- The ceiling panel under a tram's air conditioner: conditioned air comes down through it, and used air goes back up.
- Datum: the panel's middle; x across the car, y along it.
- Steel rails lie above both long edges, from x = 580 to 700 on each side. M6 threads: x = 595 at y = −900, 150 and 900, and the same turned by 180 degrees.
- Three air shafts end on its top, each 154 x 794 inside, centred at y = 505: supply at x = 0, returns at x = ±380.
- A duct is glued below, out to x = ±280, and lamps begin at ±475. The panel carries them: 8.5 kg of duct and two lamps of 1.4 kg.
- Up to 2,000 m³/h rises through each return; a ball or a bottle shouldn't get in.
- Neighbouring panels start every 2,030.
- One per car, 60 a year.

I cut the panel from 2 mm aluminium, 1,220 x 2,026, so that two people can lift it overhead. The supply opening matches its shaft, 154 x 794, and leaves no edge in the stream.

Over each return I cut a grille straight into the sheet, so there is no frame to buy or rattle. It has eight slots, 28 wide and 381 long, with 12 mm bars between. They open 0.085 m², so 2,000 m³/h passes at 6.5 m/s. They end at x = 454 and start at 306, clear of lamps and duct.

The screw holes are 7 for M6, since the screws stand far apart. The weak side is stiffness: over 1,190 between the screw lines, simple bending gives the plain sheet some 30 mm of sag from its own weight, and some 55 with the duct and lamps hung on it. The screwed edges and the glued duct reduce that, but I can't count on how much: a plain panel would hang away from its shafts and let supply air escape above the ceiling. So two aluminium angles, 30 x 30 x 3 and 1,140 long, are glued across its top at y = −900 and 945, between the rails and clear of the roof bows.

The duct is the beam along the car, and the angles carry it. Panel, angles, duct and lamps weigh 24 kg, so each angle takes 118 N at most, 59 N at each edge of the duct, 315 in from the screws. With 14,600 mm⁴ it sags by 59 × 315 × (3 × 1,190² − 4 × 315²) / (24 × 70,000 × 14,600) = 2.9 mm. That still has to be tested on the first panel, with duct and lamps in place. A strip of soft foam, 10 wide and 6 thick, glued on top round the supply opening, closes the gap that is left under the shaft. The model shows the angles, but not the foam.

The part in CadQuery (millimetres):

```python
"""Intake ceiling panel."""

import cadquery as cq

HALF_SIDE = 6120                # from the car's middle to the end of its straight side

BOTH = (1, -1)

WIDE_CLEAR = {6: 7, 10: 12}     # ISO 273 coarse, where the screws of one piece stand a metre or more apart
ROOF_PITCH = 2 * HALF_SIDE / 12
PORT_HALF = (80, 400)
PORT_X = (-380, 0, 380)
PORT_Y = -ROOF_PITCH / 2
CURB_T = 3

CEILING_HALF = 610
CEILING_PITCH = 2030
LINING_T = 2
ANGLE, ANGLE_HALF, ANGLE_Y = (30, 3), 570, (-900, 945)      # aluminium angles across the top, between the rails and clear of the roof bows
CEILING_SCREWS = [(CEILING_HALF - 15, y) for y in (-900, 150, 900)]


def ceiling_panel():
    return (
        cq.Workplane("XY")
        .rect(2 * CEILING_HALF, CEILING_PITCH - 4)
        .extrude(LINING_T)
        .pushPoints([(s * x, s * y) for x, y in CEILING_SCREWS for s in BOTH])
        .circle(WIDE_CLEAR[6] / 2)
        .cutThruAll()
    )


def window(spots, width, length):
    """Cutters for windows of one size, with rounded corners."""
    return (
        cq.Workplane("XY")
        .pushPoints(spots)
        .rect(width, length)
        .extrude(LINING_T)
        .edges("|Z")
        .fillet(min(2 * LINING_T, 10))
    )


def make_intake_ceiling_panel():
    """It has the air duct's mouth, and a grille under each return port. Two angles glued on top keep it up against the ports.
    A strip of soft foam round the mouth is not drawn"""
    y, (half_x, half_y) = PORT_Y + CEILING_PITCH / 2, [half - CURB_T for half in PORT_HALF]
    grilles = [(x + 40 * (k - 1.5), y + s * half_y / 2) for x in PORT_X[::2] for k in range(4) for s in BOTH]
    panel = (
        ceiling_panel()
        .cut(window([(0, y)], 2 * half_x, 2 * half_y))
        .cut(window(grilles, 28, half_y - 16))
    )
    leg, t = ANGLE
    section = [(0, 0), (leg, 0), (leg, t), (t, t), (t, leg), (0, leg)]
    for middle in ANGLE_Y:
        angle = (
            cq.Workplane("YZ", origin=(0, middle - leg / 2, LINING_T))
            .polyline(section)
            .close()
            .extrude(ANGLE_HALF, both=True)
        )
        panel = panel.union(angle)
    return panel


result = make_intake_ceiling_panel()
```
